Half of a drone's elevator, which turns 20° each way behind the tailplane. The same piece must serve left and right, turned over. Datum: the hinge axis; x is measured outboard from the aircraft's middle plane; mm.

A carbon tube, 5 in diameter, lies on the axis from x 73 to 353. It turns with the elevator and has its outer bearing in a tip piece whose face is at x 346. At x 78 a nylon rib drives the elevator and is glued to its end. The tailplane's flat rear face is 7.9 ahead of the axis, about 16 high inboard and 13 outboard. The trailing edge should lie 54 behind the axis inboard and 49 outboard.

The air load is about 3.5 N. It gets knocked in transport and stands in the sun. Two per aircraft, 100 a year.

To fit both sides, the section has to be the same above and below the axis. I mould it in bead foam round the carbon tube, so the tube is held along its whole length without a gluing step. The mould parts close to the middle plane, and the flanks slope away from there.

The nose is a half round about the hinge axis, with a radius of 7.1 mm inboard and 6.2 mm outboard. So its gap to the tailplane doesn't change as it turns: about 0.8 mm at the root and 1.7 mm at the tip. Straight flanks run back to a trailing edge 3 mm thick, since a sharp edge in foam neither fills nor survives a knock.

The foam runs from x 78, where the rib's face is glued on, to x 345.5. That leaves 0.5 mm to the tip piece. The tube stands out at both ends, into the rib and into the bearing.

The model, in CadQuery:

```python
"""Elevator. x is as in the brief and y points forward; the hinge axis lies at y = -950, z = 0."""

import cadquery as cq

EDGE_T = 3
TAIL_JOINT_X = 60
COUPLER_X = 78
TAIL_GUARD_X = 346
ELEVATOR_Y = -950
ELEVATOR = [(TAIL_JOINT_X + 0.5, 7.2, -1004.5), (TAIL_GUARD_X - 0.5, 6.2, -999)]
PIVOT_D = 5
PIVOT_IN = 7
SHAFT_END = 72.5


def flap_section(hinge, span, radius, tail):
    """The elevator's section at one span: a round nose about the hinge and straight flanks."""
    return (
        cq.Workplane("YZ", origin=(span, 0, 0))
        .moveTo(hinge, radius)
        .threePointArc((hinge + radius, 0), (hinge, -radius))
        .lineTo(tail, -EDGE_T / 2)
        .lineTo(tail, EDGE_T / 2)
        .close()
        .val()
    )


def elevator_skin():
    sections = [flap_section(ELEVATOR_Y, *row) for row in ELEVATOR]
    return cq.Workplane(obj=cq.Solid.makeLoft(sections, True))


ELEVATOR_TUBE = (SHAFT_END + 0.5, TAIL_GUARD_X + PIVOT_IN)


def elevator_tube():
    start, end = ELEVATOR_TUBE
    return cq.Workplane("YZ", origin=(start, ELEVATOR_Y, 0)).circle(PIVOT_D / 2).extrude(end - start)


inboard = cq.Workplane("YZ").rect(3000, 3000).extrude(COUPLER_X)

result = elevator_skin().cut(inboard).cut(elevator_tube())
```
